Three 16 mm panel buttons, 32 mm apart one above the other, sit on the front of a robot's pole, with the stop button in the middle. The pole is a 68 mm sleeve that can move up to 1.6 mm sideways round a fixed 50 mm mast, and pressing a button must not load the sleeve; the sleeve has a front slot 28 mm wide and 120 long, and the mast has a 24 × 88 mm slot behind the buttons and two M3 threads 104 apart, all centred on the stop button. The holder must hide the sleeve's slot, give each button's 19 mm nut a flat seat, and take a 50 N blow on the stop button; 50 a year, indoors, wiped with disinfectant.

The sleeve moves and the mast doesn't, so the holder stands on the mast and floats over the sleeve. Two 8 mm pins reach through the sleeve's slot, end in hollows that fit the 50 mm mast, and carry 3.4 mm holes for the M3 screws. The saddle's back is hollowed to a 36 mm radius, 2 mm clear of the sleeve, which is more than it moves.

The saddle is 132 × 36 mm with round ends, so it overlaps the slot by 6 mm at the ends and 4 at the sides. Its front is flat. Behind each 16.2 mm button hole a 24 mm recess leaves a flat seat 3.5 mm thick for the nut.

A 50 N blow between pins 104 mm apart bends it with 1,300 N mm. The thicker edges beside the hole carry that at roughly 15 MPa, which sintered PA12 stands. Curved back, pins and recesses come out in one print, with no tool to pay for at 50 a year.

The model, in build123d:

```python
"""Button holder. A saddle that stands clear over the sleeve, on two pins that reach through to the mast; Z points forward from the pole's axis and Y down, from the stop button's height."""

from math import cos, radians, sin
from build123d import *

POLE_D = 68
SADDLE_GAP = 2
BUTTON_PITCH = 32
BUTTON_THREAD = 16
BUTTON_WAY = 24
SADDLE_L, SADDLE_W, SADDLE_PITCH, SADDLE_PIN_D, SADDLE_BACK = 132, 36, 104, 8, POLE_D / 2 + SADDLE_GAP
BUTTON_Y = SADDLE_BACK + 3.5
MAST_D = 50
CLEAR = {3: 3.4, 4: 4.5, 5: 5.5, 6: 6.6}
UP = (Align.CENTER, Align.CENTER, Align.MIN)
SIDES = (1, -1)


def polar(centre, radius, angle):
    return centre[0] + radius * cos(radians(angle)), centre[1] + radius * sin(radians(angle))


def two(centre, pitch, angle=0):
    return [polar(centre, i * pitch / 2, angle) for i in SIDES]


def round_bar(diameter, start, end, mode=Mode.ADD):
    with Locations((0, 0, min(start, end))):
        Cylinder(diameter / 2, abs(end - start), align=UP, mode=mode)


def bore(diameter, start, end):
    round_bar(diameter, start, end, Mode.SUBTRACT)


BUTTON_HEIGHTS = {"stop": 0, "reset": BUTTON_PITCH, "release": -BUTTON_PITCH}
BUTTON_SPOTS = [(0, -z) for z in BUTTON_HEIGHTS.values()]
SADDLE_PINS = two((0, 0), SADDLE_PITCH, 90)

along_pole = Rot(90, 0, 0)
with BuildPart() as saddle:
    with BuildSketch(Plane.XY.offset(BUTTON_Y)):
        SlotOverall(SADDLE_L, SADDLE_W, rotation=90)
    extrude(amount=-POLE_D / 4)
    fillet(saddle.edges().group_by(Axis.Z)[-1], 1.5)
    with Locations(along_pole):
        bore(2 * SADDLE_BACK, -SADDLE_L, SADDLE_L)
    with Locations(*SADDLE_PINS):
        round_bar(SADDLE_PIN_D, MAST_D / 4, SADDLE_BACK + 1)
        bore(CLEAR[3], 0, BUTTON_Y)
    with Locations(along_pole):
        bore(MAST_D, -SADDLE_L, SADDLE_L)
    with Locations(*BUTTON_SPOTS):
        bore(BUTTON_WAY, 0, SADDLE_BACK)
        bore(BUTTON_THREAD + 0.2, 0, BUTTON_Y)  # the 16.2 hole of IEC 60947-5-1

result = saddle.part
```
